- Rear half of a toy robot's head; houses the sound unit. 100,000 a year; dropped and wiped.
- Datum: head's centre on the seam; x left, y back, z up, mm.
- Front half: lipped, meets at y=0, outline 95×71. Its bosses end at y=−10, at (±32,±24).
- Ears: 15 journals on the x axis, faces at x=±48.7, to clear this half by 0.4. Click strips 25.6×4.6, gripped at two places 22 apart, stand upright at x=±42.5, backs at y=13.45.
- Neck: fixed 20 journal, entering from below at z=−37.5. Its wheel's rear cut-out, radius 12, limits turning to 60° each way: 0.34 N m.
- Button: 30 across, on top; its 33.4 flange must stop at z=29.6 under 50 N.
- Eye frame: rear face y=−6.8; needs backing at (±29,8).
- Speaker: 28×5, mouth at y=28.5, z=8; clamp screws x=±20, y=21.5.
- Board: 40×20, y=22.5, z=−18.5; screws x=±16.5.

All that this half carries is fitted from the seam, so its seats, bosses and ribs point that way and one ABS moulding carries them. Walls are 2 mm.

The loads decide the ribs. The button's flange lands on two ribs here, as it does in the front half, so a slap goes into the shell. Two ribs under a roof stand in the neck wheel's cut-out and stop the head; the roof's end also runs on the wheel as a bearing. Two crosses stand 0.2 mm behind the eye frame, and catch it when an eye is poked.

The speaker sits in a ring that centres it, behind ten slots 1.6 mm wide: about 130 mm² for the sound, and too narrow for a finger.

Four wells bring the head's screws forward to the bosses at y=−10, so 8 mm screws are enough. They are formed from outside, by the mould's other half. Notched ribs grip the ears' click strips, and the board and clamp have bosses of 5.3 mm.

CAD program (build123d, mm):

```python
"""Head back. With the sound slots, and seats for speaker, board and the ears' leaves."""

import math
from collections import namedtuple
from functools import cache
from build123d import *

FRONT = INNER = RIGHT = -1  # left and right are the robot's own
BACK = OUTER = LEFT = 1
SIDES = (LEFT, RIGHT)
WALL, THIN_WALL, WELDED_WALL, RIB = 2.0, 1.6, 2.4, 1.3
SHELL_DRAFT = 1.5
DRAFT = 1.0
RIB_DRAFT = 0.6
ROOT = 0.5
LIP_H, REBATE_H, LIP_PLAY = 1.2, 1.4, 0.12
LAND = {WALL: 0.96, WELDED_WALL: 1.25}  # what a rebate leaves of each wall
DIRECTOR_W, DIRECTOR_H, DIRECTOR_BREAK = 0.7, 0.6, 0.3  # the energy director on a welded lip
SMALL_BLEND = 0.8
PLAY, GAP, FIT = 0.3, 0.4, 0.2  # on a journal's diameter; between faces that turn on each other; across a key or spigot
PILOT_D = 2.15
CLEAR_D = 2.9
BOSS_D = 5.3
WELL_D, WELL_WALL, WELL_FLOOR = 5.6, 1.15, 1.8
EAR_JOURNAL_D = 15
WHEEL_R = 11.5
EAR_LEAF_AT = 6.2
NECK_STOP_W, NECK_STOP_T = 6.5, 1.7
TOOTH_H = 0.5
PRELOAD = 0.4
Leaf = namedtuple("Leaf", "span thick wide nose")
LIGHT_LEAF = Leaf(22, 0.9, 4.6, 2.1)
PRONG_GRIP = 0.1
LEAD_IN = 0.3
NECK_TOP = 84.1
NECK_JOURNAL_D = 20
NECK_SECTOR_R = 12
NECK_STOP_H = 8.6
HEAD_Z, HEAD_W, HEAD_H, HEAD_CORNER, HEAD_EDGE, HEAD_CROWN = 122, 95, 71, 20, 6, 400
HEAD_DEPTH = {FRONT: 33, BACK: 32}
COLLAR_R, COLLAR_TOP_R, COLLAR_TOP, COLLAR_ARC, COLLAR_LIP = 24, 16.3, 43, 30, 3.5
CHIN_PAD_R, CHIN_PAD_Z, EAR_PAD_R = 21.5, NECK_TOP + GAP - HEAD_Z, 21.8
EYE_X = 20
EYE_Z = 8
RIM_R, RIM_Y, RIM_EDGE = 17.8, -35.3, 2.4
HEAD_SCREWS, HEAD_JOINT_Y = [(x, z) for x in (32, -32) for z in (24, -24)], -10
EAR_X = 48.7
BUTTON_R = 14.9
BUTTON_FLANGE_R = 16.7
STROKE = 8
FRAME_Y = -8.6
FRAME_T = 1.8
BUTTON_STOP_X = 9
PROP_X, PROP_W = 29, 5
SPEAKER_D = 28
SPEAKER_H = 5
SPEAKER_Y = 28.5
SPEAKER_Z = 8
SLOT_W, SLOT_PITCH, SLOT_BAR, SLOT_LENGTHS = 1.6, 4, 2.4, (6.5, 9, 10, 9, 6.5)  # two columns of sound slots
CLAMP_PITCH = 40
PAD_T = 3
PAD_SQUEEZE = 1
BOARD_Y = 22.5
BOARD_Z = -18.5
BOARD_PITCH = 33


def tan(angle):
    return math.tan(math.radians(angle))


BUTTON_SEAT = COLLAR_TOP - COLLAR_LIP - BUTTON_FLANGE_R * tan(DRAFT)  # top of the button's flange
CLAMP_Y = SPEAKER_Y - SPEAKER_H - PAD_T + PAD_SQUEEZE
X, Y, Z = Vector(1, 0, 0), Vector(0, 1, 0), Vector(0, 0, 1)


def facing(side, x=0, y=0, z=0):
    """A plane square to Y that looks to the front or the back."""
    return Plane((x, y, z), x_dir=X, z_dir=Y * side)


def flipped(plane):
    return Plane(plane.origin, x_dir=plane.x_dir, z_dir=-plane.z_dir)


def rod(plane, d, length):
    return Solid.make_cylinder(d / 2, length, plane)


def bore(at, way, d, length):
    """A cylinder with its middle at a point."""
    return rod(Plane(Vector(at) - way * (length / 2), z_dir=way), d, length)


def post(plane, d, length, angle=RIB_DRAFT):
    """A round post, d across on the plane, that widens along the plane's normal."""
    return Solid.make_cone(d / 2, d / 2 + length * tan(angle), length, plane)


def drafted(outline, plane, length, angle):
    """An outline laid on the plane and extruded, narrowing along the plane's normal."""
    with BuildPart() as solid:
        extrude(outline, amount=length, dir=Z)
        if angle:
            draft(solid.faces().sort_by(Axis.Z)[1:-1], Plane.XY, angle)
    return solid.solid().moved(plane.location)


def block(plane, w, h, length, angle=DRAFT, corner=0):
    """A drafted block, w by h on the plane."""
    with BuildSketch() as outline:
        RectangleRounded(w, h, corner) if corner else Rectangle(w, h)
    return drafted(outline.sketch, plane, length, angle)


def round_end(solid, way, radius):
    """A solid with the rim of the end that lies that way rounded. Taken out of a piece, it leaves a rounded inside corner."""
    with BuildPart() as rounded:
        add(solid)
        fillet(rounded.faces().filter_by(Plane((0, 0, 0), z_dir=way)).sort_by(Axis((0, 0, 0), way))[-1].edges(), radius)
    return rounded.solid()


def rib(plane, w, h, length, angle=RIB_DRAFT):
    """A rib, w by h at its tip on the plane, that widens along the plane's normal."""
    grow = 2 * length * tan(angle)
    return block(flipped(plane.offset(length)), w + grow, h + grow, length, angle)


def pad(at, way, radius, length, side, inset):
    """Half of a round pad on a shell's seam, or of the room inside it. Its face looks along way, and is drafted for the half on that side."""
    face = Plane(Vector(at) - way * inset, x_dir=way * tan(DRAFT) - Y * side, z_dir=way + Y * (side * tan(DRAFT)))
    with BuildPart() as solid:
        if inset == WALL:
            add(round_end(rod(face.offset(-length), 2 * (radius - inset), length), face.z_dir, ROOT))
        else:
            add(rod(Plane(face.origin - way * length, x_dir=Y * -side, z_dir=way), 2 * (radius - inset), length + 1))
            split(bisect_by=face, keep=Keep.BOTTOM)
        split(bisect_by=facing(side), keep=Keep.TOP)
    return solid.part


def grown(body, shapes, blend, inset=0):
    """A body with shapes added to it, blended in on the outside."""
    with BuildPart() as whole:
        add(body)
        add(shapes)
        if not inset:
            fillet(whole.edges(Select.NEW), blend)
    return whole.part


def director(path, way):
    """A length of energy director along a plane edge, pointing that way. It is drawn as moulded; welding melts it into the gap over the lip."""
    path = path.trim(DIRECTOR_BREAK / path.length, 1 - DIRECTOR_BREAK / path.length)
    with BuildPart() as ridge:
        with BuildSketch(Plane(path @ 0, x_dir=way, z_dir=path % 0)):
            Polygon((DIRECTOR_H, 0), (0, DIRECTOR_W / 2), (-0.1, DIRECTOR_W / 2), (-0.1, -DIRECTOR_W / 2), (0, -DIRECTOR_W / 2), align=None)
        sweep(path=path)
    return ridge.part


def half_shell(body, side, seam, lip, wall=WALL):
    """One half of a hollow body, with a lip or the rebate for it; a welded lip carries an energy director. The seam is a plane that looks into this half."""
    def outline(inset):
        return [f for f in body(side, inset).faces().filter_by(seam) if abs(seam.to_local_coords(f.center()).Z) < 1e-4]

    with BuildPart() as shell:
        add(body(side, 0))
        add(body(side, wall), mode=Mode.SUBTRACT)
        if lip:
            extrude((Sketch(outline(LAND[wall] + LIP_PLAY)) - outline(wall)).faces(), amount=LIP_H, dir=-seam.z_dir)
            if wall == WELDED_WALL:
                middle = Sketch(outline((LAND[wall] + LIP_PLAY + wall) / 2)).moved(Pos(seam.z_dir * -LIP_H))
                add([director(edge, -seam.z_dir) for edge in middle.edges() if edge.length > 6 * DIRECTOR_BREAK])
        else:
            extrude(outline(LAND[wall]), amount=REBATE_H, dir=seam.z_dir, mode=Mode.SUBTRACT)
    return shell.part


def pilot(mouth, depth, d=PILOT_D):
    """The drafted hole in which a screw forms its thread; the plane looks into it."""
    return post(mouth, d, depth, -RIB_DRAFT)


def well_bores(joint, length):
    """The well and the hole for a screw. The joint is a plane on the well's end that looks toward the screw's head."""
    return [post(joint.offset(WELL_FLOOR), WELL_D, length), rod(joint.offset(-1), CLEAR_D, WELL_FLOOR + 2)]


def well(joint, length):
    return post(joint, WELL_D + 2 * WELL_WALL, length)


def leaf_seat(place, leaf, length, cheek=None, width=None):
    """Two ribs with notches that squeeze a leaf's prongs. The place is the middle of the leaf's back, x along it, looking toward its nose."""
    cheek, half = cheek or leaf.thick + 3 * LEAD_IN, leaf.wide / 2 - PRONG_GRIP
    flank = [(half, 0), (half, min(leaf.thick, cheek - LEAD_IN)), (half + LEAD_IN, cheek), (half + LEAD_IN, cheek + 1)]
    with BuildPart() as seat:
        add([rib(flipped(Plane(place.offset(cheek).origin + place.x_dir * (end * leaf.span / 2), place.x_dir, place.z_dir)), RIB, width or 2 * (half + RIB), length) for end in SIDES])
        with BuildSketch(Plane(place.origin, x_dir=place.y_dir, z_dir=place.x_dir)):
            Polygon(*flank, *((-x, y) for x, y in flank[::-1]), align=None)
        extrude(amount=leaf.span, both=True, mode=Mode.SUBTRACT)
    return seat.part


def leaf_at(centre, way, along, radius, leaf):
    """The place of a leaf that lies on that side of a wheel, its nose pressed into a trough by the preload and the bearings' play."""
    return Plane(Vector(centre) + way * (radius - TOOTH_H - PRELOAD - PLAY / 2 + leaf.nose + leaf.thick), x_dir=along, z_dir=-way)


@cache
def head_body(side, inset):
    top = COLLAR_TOP - inset * COLLAR_LIP / WALL
    with BuildLine() as slope:
        arc = RadiusArc((COLLAR_TOP_R, COLLAR_TOP), (COLLAR_R, HEAD_H / 2), COLLAR_ARC)
    with BuildPart() as collar:
        with BuildSketch(Plane((0, 0, 0), x_dir=Y * -side, z_dir=X * -side)):
            with Locations(arc.arc_center):
                Circle(COLLAR_ARC - inset)
            with Locations((0, HEAD_H / 2 - 2 * WALL)):
                Rectangle(2 * COLLAR_R, HEAD_H, align=Align.MIN, mode=Mode.INTERSECT)
        revolve(axis=Axis.Z)
        split(bisect_by=Plane((0, 0, top), z_dir=Z + Y * (side * tan(DRAFT))), keep=Keep.BOTTOM)
        split(bisect_by=facing(side), keep=Keep.TOP)
    with BuildPart() as head:
        add(block(facing(side), HEAD_W - 2 * inset, HEAD_H - 2 * inset, HEAD_DEPTH[side] + 1, SHELL_DRAFT, HEAD_CORNER - inset))
        with Locations(Y * (side * (HEAD_DEPTH[side] - HEAD_CROWN))):
            Sphere(HEAD_CROWN - inset, mode=Mode.INTERSECT)
        fillet(head.faces().filter_by(GeomType.SPHERE).edges(), HEAD_EDGE - inset)
        add([pad(X * (s * (EAR_X - GAP)), X * s, EAR_PAD_R, 8, side, inset) for s in SIDES])
    with BuildPart() as rims:
        add([post(facing(BACK, s * EYE_X, RIM_Y + inset, EYE_Z), 2 * (RIM_R - inset) - 0.6, 8, 4) for s in SIDES])
        fillet(rims.faces().group_by(Axis.Y)[0].edges(), RIM_EDGE - inset)
    chin = pad((0, 0, CHIN_PAD_Z), -Z, CHIN_PAD_R, 8, side, inset)
    return grown(head.part, [collar.part, chin, *(rims.solids() if side == FRONT else [])], SMALL_BLEND, inset)


def head_bores():
    """Seats that the two halves close round: button, neck and ears."""
    return [rod(Plane.XY.offset(COLLAR_TOP - COLLAR_LIP - 1), 2 * (BUTTON_R + PLAY), 8), bore((0, 0, CHIN_PAD_Z), Z, NECK_JOURNAL_D + PLAY, 6),
            *(bore(X * (s * (EAR_X - 1)), X, EAR_JOURNAL_D + PLAY, 6) for s in SIDES)]


def button_stops(side):
    """Two ribs that the button's flange lands on, so that a blow goes into the shell."""
    top = BUTTON_SEAT - THIN_WALL - STROKE
    reach = math.sqrt(BUTTON_FLANGE_R ** 2 - (BUTTON_STOP_X - RIB / 2) ** 2)
    with BuildPart() as stops:
        for x in (BUTTON_STOP_X, -BUTTON_STOP_X):
            add(rib(facing(side, x, side * (reach - 4), top - 2.55), RIB, 5, HEAD_DEPTH[side]))
            add(rib(facing(side, x, side * (reach + 1), top + 5), RIB + 0.2, 12, HEAD_DEPTH[side]))
    return stops.part


def neck_stop():
    """Two ribs on the chin's floor and a roof over them, in the neck wheel's open sector. The roof's end is the wheel's second bearing."""
    tip, wide = NECK_SECTOR_R + PLAY / 2, NECK_STOP_W - 0.06
    return [*(rib(facing(BACK, s * (wide - NECK_STOP_T) / 2, tip, CHIN_PAD_Z + NECK_STOP_H / 2), NECK_STOP_T, NECK_STOP_H, 19) for s in SIDES),
            rib(facing(BACK, 0, tip, CHIN_PAD_Z + NECK_STOP_H - RIB / 2), wide - NECK_STOP_T, RIB, 19)]


def frame_props():
    """Two crosses behind the eye frame. An eye that is pushed in lands on the frame, and the frame on these."""
    tips = [facing(BACK, s * PROP_X, FRAME_Y + FRAME_T + FIT, EYE_Z) for s in SIDES]
    return [rib(tip, *size, HEAD_DEPTH[BACK] - FRAME_Y) for tip in tips for size in ((PROP_W, RIB), (RIB, PROP_W))]


def ear_leaf(side):
    return leaf_at(X * (side * (EAR_X - EAR_LEAF_AT)), Y, Z, WHEEL_R, LIGHT_LEAF)


def head_wells():
    return [cut for x, z in HEAD_SCREWS for cut in well_bores(facing(BACK, x, HEAD_JOINT_Y, z), 42)]


CLAMP_SCREWS = [(s * CLAMP_PITCH / 2, SPEAKER_Z) for s in SIDES]
BOARD_SCREWS = [(s * BOARD_PITCH / 2, BOARD_Z) for s in SIDES]

speaker = facing(BACK, 0, SPEAKER_Y, SPEAKER_Z)
bosses = [facing(BACK, x, y, z) for y, screws in ((CLAMP_Y, CLAMP_SCREWS), (BOARD_Y, BOARD_SCREWS)) for x, z in screws]
with BuildPart() as head:
    add(half_shell(head_body, BACK, facing(BACK), lip=False))
    add(head_bores(), mode=Mode.SUBTRACT)
    with BuildPart():
        add(rod(speaker.offset(-2.2), SPEAKER_D + 0.4 + 2 * RIB, 6))
        add([rod(flipped(speaker), SPEAKER_D + 0.4, 3), rod(speaker, SPEAKER_D - 1.6, 6)], mode=Mode.SUBTRACT)
        add([well(facing(BACK, x, HEAD_JOINT_Y, z), 42) for x, z in HEAD_SCREWS])
        add([post(boss, BOSS_D, 11) for boss in bosses])
        add([*(leaf_seat(ear_leaf(side), LIGHT_LEAF, 20, width=9) for side in SIDES), button_stops(BACK)])
        add([*neck_stop(), *frame_props()])
        add(head_body(BACK, WALL / 2) + block(facing(FRONT), HEAD_W - 10, HEAD_H - 10, -HEAD_JOINT_Y, 0), mode=Mode.INTERSECT)
    add(head_wells(), mode=Mode.SUBTRACT)
    add([pilot(boss, HEAD_DEPTH[BACK] - WALL - 0.3 - boss.origin.Y) for boss in bosses], mode=Mode.SUBTRACT)
    with BuildSketch(speaker):
        for row, length in enumerate(SLOT_LENGTHS):
            with Locations((0, (row - len(SLOT_LENGTHS) // 2) * SLOT_PITCH)), GridLocations(length + SLOT_BAR, 0, 2, 1):
                Rectangle(length, SLOT_W)
    extrude(amount=6, mode=Mode.SUBTRACT)

result = head.part
```
